- Live insert of a terminal block: joins two copper conductors, 5.6 to 15 mm thick, and carries both clamps' axles.
- Datum: conductor seat at mid-length. Both ends are alike.
- 232 A continuous; 11.4 kA for 1 s, at most 120 A/mm².
- 13 mm conductors: hold 351 N at friction 0.45 with 325 N spring force.
- Spring axles: 10 mm, 33 mm out, 26.5 mm up. Latch axles: 2.5 mm, 12.6 mm out, 23.4 mm up. Parts on them are 16 mm wide.
- Four bosses, 10.4 mm long, 22.4 mm out, rise to 8 mm up, 17 mm apart. A post 3.2 mm long crosses mid-length, 4 to 8 mm up.
- A test strip lies across each end at 40°, its outer edge 42.6 mm out, 22.2 mm up.
- Room: 20.6 mm wide, from -2 to 35 mm up, but only to 26.6 mm up within 24 mm of mid-length; 86 mm long at 22 mm up, 84.8 mm at 29 mm up, 76.6 mm at 35 mm up and 76.4 mm below 18 mm up.
- Dry cabinet; 100,000 a year.

Grip and current shape this part. On a flat seat, 351 N needs 351 / (2 x 0.45) = 390 N from the spring, more than it has. Two 45° flanks together press 1.41 times as hard, so 351 / (0.45 x 2.414) = 323 N is enough. Conductors over about 12 mm sit on the flanks, thinner ones on the 5 mm floor.

I fold the trough from 1.9 mm copper ETP, blanked first and tinned afterwards. Its walls stand 16.4 mm apart, which leaves the clamp parts 0.2 mm on each side. They rise to carry the axles, with at least 2.9 mm of copper round each 10 mm hole.

Windows for the bosses and the post cut through the upper bends, with 0.2 mm of play. Beside the bosses the walls still give 2 x 18.4 x 1.9 = 70 mm² of the remaining 102 mm². One second at 11.4 kA is then 11,400 / 102 = 112 A/mm².

The lugs overhang the trough's ends, and their undersides slope at 40° to seat the test strips.

The model, in build123d:

```python
"""Busbar. y runs along the conductors from mid-length, z is up; the conductor seat lies at z = 27.5."""

from math import cos, radians, sin, tan
from build123d import *

HALF_W = 12.5
END = 52.75
SPRING_AT = (33, 54)
KEY_Y, KEY, KEY_TOP, CABLE_STOP = 22.4, (10.4, 11), 35.5, (3.2, 4)  # bosses that key the busbar; the post between the cables' ends
PLUG_TILT = 40
PLUG_OFF = 10.55
PIN_D = 2.3
PLUG_AT = (0, SPRING_AT[0] + PLUG_OFF * sin(radians(PLUG_TILT)), SPRING_AT[1] - PLUG_OFF * cos(radians(PLUG_TILT)))
PLUG_PLACE = Location(PLUG_AT, (PLUG_TILT - 90, 0, 0))
CONTACT_T, CONTACT_W, CONTACT_AT, CONTACT_PRESS = 0.3, 2.8, 3.2, 0.4
CONTACT_PLACE = PLUG_PLACE * Pos(0, CONTACT_PRESS - CONTACT_T - PIN_D / 2, CONTACT_AT)
BAR_T, BAR_R, BAR_INSIDE, BAR_L, BAR_FLOOR, BAR_FLAT, BAR_VEE = 1.9, 1.6, 16.4, 76, 27.5, 5, 45
BAR_SETBACK, BAR_FLANK = BAR_R * tan(radians(BAR_VEE / 2)), (BAR_INSIDE - BAR_FLAT) / 2
BAR_RUNS = [(BAR_FLAT / 2 - BAR_SETBACK, BAR_VEE, BAR_R), (BAR_FLANK / cos(radians(BAR_VEE)) - 2 * BAR_SETBACK, BAR_VEE, BAR_R), (30, 0, 0)]
_, SEAT_Y, SEAT_Z = (CONTACT_PLACE * Pos(0, 0, CONTACT_W / 2)).position
BAR_EDGE = [(0, 54.1), (24, 54.1), (25, 57.3), (29.7, 62), (36.3, 62), (41, 57.3), (41, 53), (SEAT_Y, SEAT_Z),
            (BAR_L / 2, SEAT_Z - (SEAT_Y - BAR_L / 2) * tan(radians(PLUG_TILT)))]
KEY_PLAY, WINDOW_FROM = 0.2, 5.4  # the windows begin so far up the flank
BAR_WINDOWS = [(-KEY_Y, KEY[0] + 2 * KEY_PLAY), (0, CABLE_STOP[0] + 2 * KEY_PLAY), (KEY_Y, KEY[0] + 2 * KEY_PLAY)]  # middle, length
PAWL_AXLE = (2.5, 0.5)
SPRING_AXLE = (10, 0.91)
PAWL_AT = (12.6, 50.9)


def side(x):
    return Plane.YZ.offset(x)


def flipped(points):
    """The same points at the other end, in the order that continues an outline."""
    return [(-y, z) for y, z in reversed(points) if y]


def whole(points):
    return [p for p in points if p[0]] + flipped(points)


def both(point):
    return [point, (-point[0], point[1])]


def leg(start, heading, runs, t):
    """The middle line of a bent strip."""
    with BuildLine() as line:
        for length, turn, radius in runs:
            if length:
                start = PolarLine(start, length, heading) @ 1
            if turn:
                start = JernArc(start, (cos(radians(heading)), sin(radians(heading))), radius + t / 2, turn) @ 1
                heading += turn
    return line.edges(), start


with BuildPart() as bar:
    with BuildSketch(Plane.XZ):
        trace(leg((0, BAR_FLOOR - BAR_T / 2), 0, BAR_RUNS, BAR_T)[0], BAR_T)
        mirror(about=Plane.YZ)
    extrude(amount=END, both=True)
    with BuildSketch(side(0)):
        Polygon(whole(BAR_EDGE + [(BAR_L / 2, 0)]), align=None)
        for at, (d, _) in [(SPRING_AT, SPRING_AXLE), (PAWL_AT, PAWL_AXLE)]:
            with Locations(both(at)):
                Circle(d / 2, mode=Mode.SUBTRACT)
    extrude(amount=HALF_W, both=True, mode=Mode.INTERSECT)
    # Windows through the upper bends take the housing's keys and its cable stop
    square = [Vector(BAR_FLAT / 2, BAR_FLOOR) + Vector(WINDOW_FROM, off).rotate(Axis.Z, BAR_VEE) for off in (1, -2 * BAR_T)]
    for y, length in BAR_WINDOWS:
        with BuildSketch(Plane.XZ.offset(y)):
            Polygon(*square, (HALF_W, KEY_TOP + KEY_PLAY), (square[0].X, KEY_TOP + KEY_PLAY), align=None)
            mirror(about=Plane.YZ)
        extrude(amount=length / 2, both=True, mode=Mode.SUBTRACT)

result = bar.part
```
